The light under a ceiling fan needs a cover that spreads the glare of 36 white LEDs, 18 W in all, and comes off by hand with a short twist. It hangs on four steel catches, 90° apart, each with a flat tip 12 mm wide and 1 mm thick that points outward to a radius of 104.6 mm; from the tips' upper faces as datum, the catches' uprights rise at a radius of up to 99 mm, the LEDs sit 4 mm above on a 148 mm ring board, and a surrounding steel pan has an inner radius of 105.2 mm, a top 10.2 mm above and a rim 23 mm below. Nothing limits the depth beneath; rooms are dry, and 30,000 are needed a year.

Opal polycarbonate spreads the light and is tough enough for a snap fit. It is injection-moulded as a cup with a 2 mm wall.

The cup is 209 mm across at the rim, which leaves 0.7 mm to the pan, and tapers by 1 mm in radius for draft. At 74 mm deep, its floor is about 73 mm from the LEDs, so that their spots can blend. The lower edge is rounded to 10 mm.

Four slots in the wall, formed by slides in the mould, take the catches. Each has a 14.4 mm entry from the rim, then a run of 10° to an end stop. There the slot is 1.3 mm high, and the 3 mm of rim above it carries the cup.

Just before the end, a 0.6 mm ridge narrows the slot to 0.7 mm. The 1 mm catch has to snap past it, which keeps the cover from working loose. The force needed is to be tested.

The model, in CadQuery:

```python
"""Diffuser, rim up as it hangs. z = 0 is the outer face of its floor; the upper faces of the catches' tips lie at z = 71."""

import math
import cadquery as cq

DIFFUSER_D, DIFFUSER_H, DIFFUSER_WALL, HOOK_H, SLOT_H, DETENT, TWIST = 209, 74, 2, 3, 1.3, 0.6, 10
DIFFUSER = [(0, 0), (103.5, 0), (DIFFUSER_D / 2, DIFFUSER_H)]
DIFFUSER_R = 10
CATCHES = 4
CATCH_W = 12
CATCH_HEEL = 86


def lean(height, angle):
    return height * math.tan(math.radians(angle))


def cup(corners, radius, wall):
    return (
        cq.Workplane("XZ")
        .polyline([*corners, (0, corners[-1][1])])
        .close()
        .revolve(360, (0, 0, 0), (0, 1, 0))
        .edges("<Z")
        .fillet(radius)
        .faces(">Z")
        .shell(-wall)
    )


def bayonet_slot():
    """Entry from the rim, detent, bed and end stop for one catch."""
    end, roof, travel = CATCH_W / 2 + 0.2, DIFFUSER_H - HOOK_H, lean(DIFFUSER_D / 2, TWIST)
    return (
        cq.Workplane("YZ")
        .workplane(offset=CATCH_HEEL)
        .polyline([
            (-end, roof), (-end, roof - SLOT_H), (end + 2, roof - SLOT_H), (travel - end, roof - 2), (travel + end + 1, roof - 2),
            (travel + end + 1, DIFFUSER_H), (travel - end - 1, DIFFUSER_H), (travel - end - 1, roof + 0.5), (end + 1, roof - DETENT), (end, roof),
        ])
        .close()
        .extrude(30)
        .edges("|X").edges(">Y").edges("<Z")
        .fillet(1)
    )


diffuser = cup(DIFFUSER, DIFFUSER_R, DIFFUSER_WALL)
slot = bayonet_slot()
for k in range(CATCHES):
    diffuser = diffuser.cut(slot.rotate((0, 0, 0), (0, 0, 1), 360 * k / CATCHES))

result = diffuser
```
